- Covers a depth camera that looks down at the floor just ahead of a robot. The camera works in infrared and should not be seen from outside.
- Datum: the centre of the camera's opening, in the sloping roof of a pocket under the robot's brow. The roof faces forward and down at 45°.
- The opening is 62 mm wide and 11 mm along the slope.
- The roof's flat part runs from 12 mm below the datum, at the pocket's inner corner, to 10 mm above it, at the middle of the lip, which curves back to 6 mm at its ends. It is 76 mm wide at the corner and 82 mm at the lip.
- Dust and a damp cloth; no other load.
- 1,500 a year.

Two things settle this pane: the camera must see through it, and it must lie on the flat part of the roof. It is laser-cut from 1.5 mm acrylic, tinted dark but clear to infrared, so the camera works and stays hidden.

Along the slope it runs from 10 mm below the centre to 8 mm above. That keeps it 2 mm off the inner corner and the middle of the lip, and leaves a bonding edge of 4 mm below the opening and 2 mm above. The lip curves back, so the pane's two outer corners overhang it by over 1 mm, which is still to be trimmed.

It is 72 mm wide at the inner edge and 80 mm at the outer, widening with the roof so that it never climbs onto the pocket's rounded sides. Beside the opening there is at least 5 mm to bond. The corners are rounded, 5 and 2 mm. With no load but a cloth, tape on that rim is enough, and the pane needs no holes.

The part in build123d (millimetres):

```python
"""Scoop window."""

import math
from functools import cache
from build123d import *

INLAY = 1.5


def sin(angle):
    return math.sin(math.radians(angle))


def tan(angle):
    return math.tan(math.radians(angle))


def mirrored(half):
    """The corners of a symmetric outline from those of its +x half."""
    return [*half, *((-x, *rest) for x, *rest in reversed(half))]


def corner(before, at, after, radius):
    """Start, middle and end of the arc that rounds a corner."""
    u, v = (before - at).normalized(), (after - at).normalized()
    half = u.get_angle(v) / 2
    return at + u * (radius / tan(half)), at + (u + v).normalized() * (radius / sin(half) - radius), at + v * (radius / tan(half))


def path(corners, closed=False):
    """A wire of lines and arcs through corners (x, y) or (x, y, radius)."""
    at = [Vector(*c[:2]) for c in corners]
    turns = [corner(at[k - 1], at[k], at[(k + 1) % len(at)], c[2]) if len(c) > 2 and c[2] else (at[k],) for k, c in enumerate(corners)]
    edges = []
    for k, turn in enumerate(turns):
        edges += [Edge.make_three_point_arc(*turn)] if len(turn) > 1 else []
        edges += [Edge.make_line(turn[-1], turns[(k + 1) % len(at)][0])] if closed or k + 1 < len(at) else []
    return Wire(edges)


def outline(corners):
    """The face inside such corners, looking up +z."""
    area = sum(a[0] * b[1] - a[1] * b[0] for a, b in zip(corners, corners[1:] + corners[:1]))
    return Face(path(corners if area > 0 else corners[::-1], closed=True))


def pane(face):
    with BuildPart() as window:
        extrude(face, INLAY)
    return window.part


@cache
def make_scoop_window():
    return pane(outline(mirrored([(36, -10, 5), (40, 8, 2)])))


result = make_scoop_window()
```
